- Presses a motor cable into its terminal by way of a loose shoe, and lifts the shoe again when undone.
- All heights are from the underside of the terminal frame's roof.
- Frame roof: 4 mm thick, tapped M6.
- Shoe: 1.5 mm thick, hollow on top with 4.8 mm radius, and round below with 6.3 mm radius. Its 3.4 mm hole is countersunk to 4.8 mm below, where the cable lies, so nothing may stand out there. The bottom of the hollow travels from -5.3 (open) to -12.0 (closed), and the shoe cannot turn.
- Cover: underside at 16.5, with a 7.2 mm screwdriver hole. The screw must not come out through it.
- Tightened to 4 N m with a slotted or cross-tip screwdriver, pushed with 50 N.
- Closed panel, -25 to +40 °C.
- 300,000 a year.

At 4 N m an M6 thread presses with 4 / (0.2 x 0.006) = 3.3 kN, or 186 MPa on its 17.9 mm² core. The torque adds 4000 / 21.4 mm³ = 187 MPa of shear, together at most √(186² + 3 x 187²) = 374 MPa. Bolt steel 23MnB4, hardened and tempered to class 8.8 (640 MPa), carries that, and it heads and rolls well, the cheapest way to 300,000 a year. Zinc protects it.

The tip does two jobs. A tapered shoulder follows the shoe's hollow and takes the clamping force. Below it a 3.2 mm pin passes through the shoe and is spread to 3.9 mm in the countersink. It only has to lift the shoe, and turns freely in it.

The spread end doesn't fill the countersink, because it is flat and the shoe is round below. An end 4.5 mm across, 0.05 mm deep in the middle, would stand out at the sides by 0.34 mm and scrape the strands as the screw turns. At 3.9 mm across and 0.35 mm deep, the rim is 0.04 mm under the surface, and still catches the shoe by 0.25 mm all round. The pin is 0.08 mm longer before it is spread, which gives just the metal for this end. The punch is 4 mm wide, as it must enter the countersink, 4.1 mm wide at that depth.

Lengths follow from the travel. From the bottom of the shoe's hollow to the top of the screw is 21.6 mm, so with the clamp open the head stays 0.2 mm under the cover. Closed, it is still about 1.5 mm above the frame.

The head is 8.5 mm across and cannot leave by the 7.2 mm hole. It has a cross recess 3 mm deep and a slot 1.2 mm wide.

The model, in FreeCAD:

```python
"""Clamp screw."""

import math
import FreeCAD as App
import Part
from FreeCAD import Vector

SCREW_NECK = 17.5


def about(middle, half):
    return middle - half, middle + half


def swung(point, pivot, angle=0):
    """Where a point, measured from the pivot, lies once turned about it by angle, in degrees."""
    c, s = math.cos(math.radians(angle)), math.sin(math.radians(angle))
    return pivot[0] + point[0] * c - point[1] * s, pivot[1] + point[0] * s + point[1] * c


def outline(points):
    return Part.Face(Part.makePolygon([*points, points[0]]))


def corners(us, vs):
    return [(us[0], vs[0]), (us[1], vs[0]), (us[1], vs[1]), (us[0], vs[1])]


def upright(points, zs):
    """Extrudes an (x, y) outline along z."""
    return outline([Vector(x, y, zs[0]) for x, y in points]).extrude(Vector(0, 0, zs[1] - zs[0]))


def cross(span, width):
    """Outline of a cross recess."""
    a, b = span / 2, width / 2
    return [swung(p, (0, 0), turn) for turn in range(0, 360, 90) for p in ((a, -b), (a, b), (b, b))]


def clamp_screw_profile(riveted):
    """Half section as (r, z), head up; z = 0 is the bottom of the shoe's hollow, not the frame's roof."""
    # the spread end's rim stays within the shoe's round underside
    tip = [(0, -1.15), (1.95, -1.15), (1.6, -0.8)] if riveted else [(0, -1.23), (1.6, -1.23)]
    return [*tip, (1.6, 0.3), (2.3, 0.6), (3, 1.1), (3, SCREW_NECK), (4.25, SCREW_NECK), (4.25, 21), (3.7, 21.6), (0, 21.6)]


riveted = True

profile = outline([Vector(r, 0, z) for r, z in clamp_screw_profile(riveted)])
screw = profile.revolve(Vector(0, 0, 0), Vector(0, 0, 1), 360)
screw = screw.cut(upright(cross(5, 1.4), (21.6, 18.6)))
screw = screw.cut(upright(corners(about(0, 5), about(0, 0.6)), (21.6, 20)))

result = screw
Part.show(result)
```
